This pulley sits on a gearhead and turns a robot's tool axis through an AT5 belt, 15 mm wide. The driven pulley has 44 teeth, and the reduction must be 2.2:1. Distances count from the gearhead's face. Its 10 mm shaft has a 12 mm shoulder at 4 mm, ends at 26 mm, and has an M3 thread in its end and a 3 × 3 × 14 key. The belt runs from 10 to 25 mm. A mounting plate with a 30 mm hole fills the first 6 mm. Separate flanges, 1.5 mm thick with a 26 mm bore, will be pressed on at both ends of the teeth. Peak torque is 3.3 N m, reversing constantly, and no motion may be lost at a reversal. We build 500 robots a year.

A reduction of 2.2:1 from 44 teeth gives 20 teeth here. I saw the blank from 6061 toothed bar with zero-gap AT5 grooves, so both flanks of each belt tooth bear and a reversal loses nothing. The teeth are 17 mm long, 1 mm more than the belt on each side. Seats of 26.07 mm at both ends hold the flanges by 0.07 mm of interference.

An 18 mm hub reaches into the plate's hole, up to the shaft's shoulder. The other end runs 1.5 mm past the shaft, so a washer and screw in the M3 thread clamp the pulley and not the shaft's end. The key carries the torque: 3.3 N m at 5 mm is 660 N, about 50 MPa on the keyway's side. An M3 set screw opposite the key enters through a tooth gap and takes up the play. Turned, broached, tapped and hard anodised against wear.

The model, in CadQuery:

```python
"""Roll pulley.

z = 0 is the end of the teeth away from the gearhead, 26 mm from the gearhead's face, and +z points toward the gearhead.
A drive's belt_z and plate_z are heights in the robot; only their difference counts here.
"""

import math
import cadquery as cq


def lean(height, angle=1):
    """How far a drafted wall moves over that height."""
    return height * math.tan(math.radians(angle))


class Drive:
    def __init__(self, teeth, width, belt_z, plate_z, bore, reach):
        self.teeth = teeth
        self.width = width
        self.belt_z = belt_z
        self.plate_z = plate_z
        self.bore = bore
        self.reach = reach


LEAD_IN = 0.5
MOTOR_KEY = 3
SHOULDER = 4
GEARHEAD_SHAFT = 10
GEARHEAD_REACH = 26
ROLL = Drive(20, 15, 256, 275, GEARHEAD_SHAFT, GEARHEAD_REACH)
BELT_PITCH = 5
BELT_CORD = 0.61
TOOTH_H = 1.2
TOOTH_TIP = 2.5
FLANK = 25
GAP_FLOOR, GAP_EDGE_R = TOOTH_TIP, 0.6  # AT5 zero-gap groove: both flanks bear on the tooth, so nothing is lost at a reversal
PULLEY_HUB_D = 18
FLANGE_T = 1.5
FLANGE_SEAT = 2.5
ADJUST_T = 6


def interference(d):
    """Of a pressed seat: twice the tolerance of turning."""
    return 0.07 if d <= 30 else 0.08


def tip_r(teeth):
    return teeth * BELT_PITCH / math.tau - BELT_CORD


def flange_bore(drive):
    return round(2 * (tip_r(drive.teeth) - FLANGE_SEAT))


def turned(profile):
    """Revolves a half section of (radius, z) about an upright axis."""
    return cq.Workplane("XZ").polyline(profile).close().revolve(360, (0, 0, 0), (0, 1, 0))


def eased(profile, c=LEAD_IN):
    """A half section whose corners marked by a third number are chamfered."""
    out = []
    for before, corner, after in zip(profile[-1:] + profile, profile, profile[1:] + profile):
        here = cq.Vector(*corner[:2])
        if len(corner) == 2:
            out.append(corner)
        else:
            out += [(here + (cq.Vector(*p[:2]) - here).normalized() * (c * corner[2])).toTuple()[:2] for p in (before, after)]
    return out


def pulley_bar(teeth, low, top):
    """AT5 zero-gap toothed bar."""
    r = tip_r(teeth)
    side = [(r - TOOTH_H, GAP_FLOOR / 2), (r + 1, GAP_FLOOR / 2 + lean(TOOTH_H + 1, FLANK))]
    plane = cq.Workplane("XY", origin=(0, 0, low))
    gap = plane.polyline([(x, -y) for x, y in side] + side[::-1]).close().extrude(top - low).val()
    gaps = cq.Workplane("XY").polarArray(0, 0, 360, teeth).eachpoint(lambda loc: gap.moved(loc))
    return (
        plane.circle(r)
        .extrude(top - low)
        .cut(gaps)
        .edges("|Z")
        .filter(lambda e: math.hypot(e.Center().x, e.Center().y) > r - TOOTH_H / 2)
        .fillet(GAP_EDGE_R)
    )


def pulley_blank(teeth, section):
    """A length of toothed bar."""
    low, top = min(z for _, z in section), max(z for _, z in section)
    return pulley_bar(teeth, low, top).intersect(turned(section))


def motor_pulley_section(drive):
    """The hub bears on the shaft's shoulder, and runs past the shaft's end so that the end washer clamps it."""
    r, step, width, bore = tip_r(drive.teeth) + 1, (flange_bore(drive) + interference(flange_bore(drive))) / 2, drive.width + 2, drive.bore / 2
    face, hub = drive.plate_z + ADJUST_T - (drive.belt_z - 1), PULLEY_HUB_D / 2
    low, top = face - drive.reach - 0.5, face - SHOULDER
    foot = [(bore, low), (hub, low, 1), (hub, -FLANGE_T)] if low < -FLANGE_T else [(bore, -FLANGE_T)]
    return eased([*foot, (step, -FLANGE_T, 1), (step, 0), (r, 0), (r, width), (step, width), (step, width + FLANGE_T, 1), (hub, width + FLANGE_T), (hub, top, 1), (bore, top, 1)], 0.3)


def pulley_ends(drive):
    heights = [z for _, z in motor_pulley_section(drive)]
    return min(heights), max(heights)


def keyway_to(bore, key):
    return bore / 2 + 0.4 * key + 0.2  # DIN 6885


drive = ROLL

key, width = MOTOR_KEY, drive.width + 2
low, top = pulley_ends(drive)
keyway = cq.Workplane("XY", origin=(0, 0, low)).box(keyway_to(drive.bore, key), key, top - low, centered=(False, True, False))
screw_hole = cq.Workplane("YZ", origin=(0, 0, width / 2)).circle(3 / 2).extrude(-2 * tip_r(drive.teeth))
pulley = pulley_blank(drive.teeth, motor_pulley_section(drive)).cut(keyway).cut(screw_hole)

result = pulley
```
